To sense walls, a robot's right wing has a microswitch screwed under it, and a light part must carry the touch from the wheel's outer end to the plunger. With the origin midway between the switch's two M2 screws, which are 9.5 mm apart along x, the plunger tip is at (2.5, 8.9), the case is 6.4 mm thick and ends at y = 7.3, the wing's edge runs parallel to x at y = 11, and the axle's outer end is at (35.4, 2.9). Walls approach at 45° to x and should trip the switch within 3 mm and press up to 5 mm without damage; the trip point must be adjustable, hands may brush the part, and 20 are needed a year.

A one-piece spring avoids a pivot. It is 0.4 mm hard 301 strip, laser-cut and bent: a flap that lies between switch and wing, and an 8 mm high blade that runs along the plunger.

The blade is rooted at the far end, about 22 mm from the plunger, so it bends gently there. Past the plunger a knee turns it outward by 22°, out past the wing's edge, and a second bend turns it back by 52°. Its rounded tip ends beside the axle, 5 mm outside it in the direction of the wall. I estimate 380 MPa at full press, still to be tested; hard 301 stands far more.

The switch's own screws hold the flap. Its two holes are slots with 1.4 mm of slide toward the plunger, which sets the trip point. A round relief beside the flap's bend keeps a sharp notch out of the flexing root. All cut edges are rounded, since hands will touch them.

CAD program (FreeCAD, mm):

```python
"""Feeler. The right one: a blade that lies on the plunger, and a flap that goes between the switch and the wing."""

import math

import FreeCAD as App
import Part
from FreeCAD import Vector

CORNER_R = 2
SWITCH_T = 6.4
SWITCH_PITCH = 9.5
SWITCH_HOLE = 2.35
PLUNGER_TOP = 8.9
FEELER_T, FEELER_R, FEELER_W, FEELER_ROOT, FEELER_KNEE = 0.4, 1.6, 8, (-26, -20), 5.5
FEELER_LEGS = [(22, 20), (-30, 13)]  # from the knee on: the heading and the length of each leg
FEELER_EDGE = 0.19  # its cut edges are brushed to all but a full round
FEELER_TOP, NOTCH_L, NOTCH_DEPTH, NOTCH_R = 3, 8, 3, 1.5  # its upper edge over the switch's middle, and the round relief beside the flap's bend
FLAP_W, FLAP_END, FLAP_BACK, FLAP_SLIDE = 8, 8.5, -14, 1.4  # its flap slides on slots between switch and wing, to set where it trips


def feeler_line():
    """The middle of the blade as (x, y) on its switch, from root to tip."""
    corners = [Vector(x, PLUNGER_TOP + FEELER_T / 2, 0) for x in (FEELER_ROOT[0], FEELER_KNEE)]
    for heading, length in FEELER_LEGS:
        a = math.radians(heading)
        corners.append(corners[-1] + Vector(length * math.cos(a), length * math.sin(a), 0))
    return corners


def left_of(heading):
    """The unit vector to the left of a heading."""
    a = math.radians(heading)
    return Vector(-math.sin(a), math.cos(a), 0)


def blade_side(shift):
    """The edges of one side of the blade, at a distance to the left of its middle."""
    line, radius = feeler_line(), FEELER_R + FEELER_T / 2
    headings = [0] + [heading for heading, length in FEELER_LEGS]
    edges, at = [], line[0] + left_of(0) * shift
    for corner, before, after in zip(line[1:-1], headings, headings[1:]):
        turn, middle = math.radians(after - before), (before + after) / 2
        centre = corner + left_of(middle) * math.copysign(radius / math.cos(turn / 2), turn)
        reach = math.copysign(radius, turn) - shift
        a, b, c = [centre - left_of(h) * reach for h in (before, middle, after)]
        edges += [Part.LineSegment(at, a).toShape(), Part.Arc(a, b, c).toShape()]
        at = c
    edges.append(Part.LineSegment(at, line[-1] + left_of(headings[-1]) * shift).toShape())
    return edges


def blade_end(point, heading):
    """The edge across one end of the blade."""
    half = left_of(heading) * (FEELER_T / 2)
    return Part.LineSegment(point + half, point - half).toShape()


def flap_corners():
    """The flap's free edge as (x, y) on its switch, from one end of its bend round to the other."""
    (start, end), bend = FEELER_ROOT, PLUNGER_TOP - FEELER_R
    return [(start, bend), (start, FLAP_W / 2), (FLAP_BACK, -FLAP_W / 2), (FLAP_END, -FLAP_W / 2), (FLAP_END, FLAP_W / 2), (end, FLAP_W / 2), (end, bend)]


(start, end), outside, top = FEELER_ROOT, PLUNGER_TOP + FEELER_T, SWITCH_T / 2 + FEELER_T
bottom = FEELER_TOP - FEELER_W
bend_y, bend_z = PLUNGER_TOP - FEELER_R, SWITCH_T / 2 - FEELER_R  # the axis of the bend


def bend_point(radius, angle):
    """A point round the bend, at the root's end."""
    a = math.radians(angle)
    return Vector(start, bend_y + radius * math.cos(a), bend_z + radius * math.sin(a))


# The flap and its bend
inner = [bend_point(FEELER_R, a) for a in (90, 45, 0)]
outer = [bend_point(FEELER_R + FEELER_T, a) for a in (0, 45, 90)]
low, high = Vector(start, -outside, SWITCH_T / 2), Vector(start, -outside, top)
profile = Part.Wire([
    Part.LineSegment(low, inner[0]).toShape(),
    Part.Arc(*inner).toShape(),
    Part.LineSegment(inner[2], outer[0]).toShape(),
    Part.Arc(*outer).toShape(),
    Part.LineSegment(outer[2], high).toShape(),
    Part.LineSegment(high, low).toShape(),
])
sheet = Part.Face(profile).extrude(Vector(FLAP_END - start, 0, 0))
corners = [Vector(x, y, 0) for x, y in flap_corners() + [(end, 2 * outside), (start, 2 * outside)]]
outline = Part.Face(Part.makePolygon(corners + corners[:1])).extrude(Vector(0, 0, 2 * top))
flap = sheet.common(outline)

r, s = SWITCH_HOLE / 2, FLAP_SLIDE / 2
for x in (-SWITCH_PITCH / 2, SWITCH_PITCH / 2):
    slot = Part.Wire([
        Part.LineSegment(Vector(x + r, -s, 0), Vector(x + r, s, 0)).toShape(),
        Part.Arc(Vector(x + r, s, 0), Vector(x, s + r, 0), Vector(x - r, s, 0)).toShape(),
        Part.LineSegment(Vector(x - r, s, 0), Vector(x - r, -s, 0)).toShape(),
        Part.Arc(Vector(x - r, -s, 0), Vector(x, -s - r, 0), Vector(x + r, -s, 0)).toShape(),
    ])
    flap = flap.cut(Part.Face(slot).extrude(Vector(0, 0, 2 * top)))

# The blade
root, tip = feeler_line()[0], feeler_line()[-1]
edges = blade_side(FEELER_T / 2)
edges.append(blade_end(tip, FEELER_LEGS[-1][0]))
edges += reversed(blade_side(-FEELER_T / 2))
edges.append(blade_end(root, 0))
blade = Part.Face(Part.Wire(edges)).extrude(Vector(0, 0, FEELER_W))
blade.translate(Vector(0, 0, bottom))
tip_edges = [e for e in blade.Edges if abs(e.Length - FEELER_T) < 1e-3 and abs(e.CenterOfMass.x - tip.x) < 1e-3]
blade = blade.makeFillet(CORNER_R, tip_edges)

notch = Part.makeBox(NOTCH_L, 2 * outside, 2 * NOTCH_DEPTH, Vector(end, 0, FEELER_TOP - NOTCH_DEPTH))
notch = notch.makeFillet(NOTCH_R, [e for e in notch.Edges if e.BoundBox.YLength > outside])
above = Part.makeBox(2 * (end - start), 2 * outside, FEELER_W, Vector(start, 0, bend_z))  # where the bend begins
blade = blade.cut(notch).cut(above)

feeler = flap.fuse(blade).removeSplitter()
across = [e for e in feeler.Edges if abs(e.Length - FEELER_T) < 1e-3]
cut_faces = [f for f in feeler.Faces if any(e.isSame(a) for e in f.Edges for a in across)]
rims = [e for f in cut_faces for e in f.Edges if not any(e.isSame(a) for a in across)]
feeler = feeler.makeFillet(FEELER_EDGE, rims)

result = feeler
Part.show(result)
```
